One end of our ion pump's vacuum vessel needs a closing wall that also takes the high-voltage port. It's one per pump, 400 a year.

Take the mid-plane and the underside of the vessel's floor as datum. The vessel's end is a pocket, 64 mm wide outside and 59 inside, up to 103 mm. Above it is a chamber 124 mm wide outside, with walls up to 130 mm, where the lid lies.

The port is a tube of 19 mm outside and 16 mm bore. It stands square to this wall, 42 mm to one side and 117 mm up. A lead at −7 kV runs along its axis, 8 mm wide, and needs 3 mm clear all round.

Two magnet poles flank the pocket, from 55.5 to 65.5 mm out, and end 1 mm short of this wall's inner face. As the yoke is slid on from below, this part must guide them and keep them off the port. The covers are 66 mm out.

Expect 1 bar from outside, also at 350 °C.

A flat plate does all of this. It is laser cut from 2.5 mm 304L, which can be welded to the vessel and bears the bake. Across the pocket the air bends it as a strip 59 mm wide: 0.1 × 59² / (2 × 2.5²) = 28 MPa, against a hot yield of about 100.

The plate keeps the full 124 mm width right down to the floor, though the pocket is only 64 mm wide. Its edges therefore reach 62 mm out and overlap the pole ends by 6.5 mm. They guide the yoke with 1 mm of play and stop it from reaching the port. There are still 4 mm to the covers.

The port's tube stands in a milled socket, 19.4 mm across and 1.5 mm deep, in the outer face. This places it before welding. The hole behind is 16 mm, flush with the tube's bore, so the weld can be made from within and leaves no crevice open to the vacuum. The lead keeps almost 4 mm of clearance.

The model, in CadQuery:

```python
"""Port end plate. The port's tube stands in a socket, and is welded within its bore.

The plate lies on its outer face, z = 0; y runs up from the underside of the vessel's floor.
BODY_BOTTOM, LEAD_Z, BODY_TOP and COVER_TOP are heights above the yoke's underside, 19 mm lower.
"""

import cadquery as cq

WELD_PLAY = 0.4
COVER_TOP = 153
COVER_T = 1.5
WALL, WALL_R = 2.5, 3
PLENUM_W = 124
BODY_BOTTOM = 19
PORT_Y = 42
PORT_D = 19
PORT_WALL = 1.5
PLATE_SOCKET = 1.5
LEAD_Z = 136
BODY_TOP = COVER_TOP - COVER_T  # the covers lie on the top plate
PORT_SEAT = PORT_D + WELD_PLAY
PORT_BORE = PORT_D - 2 * PORT_WALL


def make_end_plate():
    """Wider than the pocket: it guides the yoke, and keeps it off the feedthrough."""
    return (
        cq.Workplane("XY")
        .box(PLENUM_W, BODY_TOP - WALL - BODY_BOTTOM, WALL, centered=(True, False, False))
        .edges("|Z and <Y")
        .fillet(WALL_R)
    )


result = (
    make_end_plate()
    .faces("<Z")
    .workplane(origin=(PORT_Y, LEAD_Z - BODY_BOTTOM, 0))
    .cboreHole(PORT_BORE, PORT_SEAT, PLATE_SOCKET)
)
```
